A two-wheeled toy is kept level by one small roller at each end, 46 mm from its turning centre. The roller's axis is 8 mm above the floor. It turns in a sprung shoe, 4.8 mm wide with a 3.2 mm bore that opens downward to clip on, and the shoe stands between fixed guides 8.6 mm across. The roller reaches the floor through two slots, each from 4.6 to 8.8 mm off the centre line and 16.8 mm long. Its load is 0.7 to 1 N, and briefly the toy's whole 4.2 N. It rolls at 0.28 m/s over hard floors and mat edges 3 mm high, and is dragged sideways whenever the toy spins. Yearly need: 200,000.

Two discs and their axle are one acetal moulding, so there is nothing to press together or lose. Acetal slides easily, both in the shoe's bore and on the floor when the toy spins and drags the roller sideways.

The discs are 16 mm across, which suits the axle's height. To climb a 3 mm edge they need a push of about 1.25 times their load. Their rims are rounded by 1.2 mm so that they don't dig in when they skid. The axle is 3 mm thick, 0.2 mm under the bore.

The discs stand 9.6 mm apart at the axle, half a millimetre clear of the guides on each side, and the whole is 16.8 mm long, about 0.4 mm clear of the slots' outer edges. The slots' inner edges are nearer, 0.2 mm from the discs beside the axle, so it is they that stop the roller when a spin drags it sideways. The mould parts through the axis, so the inner faces of the discs lean slightly for release.

The part in CadQuery (millimetres):

```python
"""Roller. The origin is the middle of its axle, 8 mm above the floor and 46 mm from the toy's turning centre."""

import cadquery as cq

ROLLER_D = 16
ROLLER_X = (4.8, 8.3)
ROLLER_AXLE_D = 3


def both(half):
    """A closed outline from its half at x >= 0."""
    return [*half, *((-x, v) for x, v in reversed(half) if x)]


def make_roller():
    """Two discs on one axle, along x."""
    inner, outer = ROLLER_X
    half = [(outer + 0.1, 0), (outer - 0.1, ROLLER_D / 2), (inner + 0.25, ROLLER_D / 2), (inner, ROLLER_AXLE_D / 2)]
    return (
        cq.Workplane("XY")
        .polyline(both(half))
        .close()
        .revolve(360, (0, 0, 0), (1, 0, 0))
        .edges(cq.selectors.RadiusNthSelector(-1))
        .fillet(1.2)
    )


result = make_roller()
```
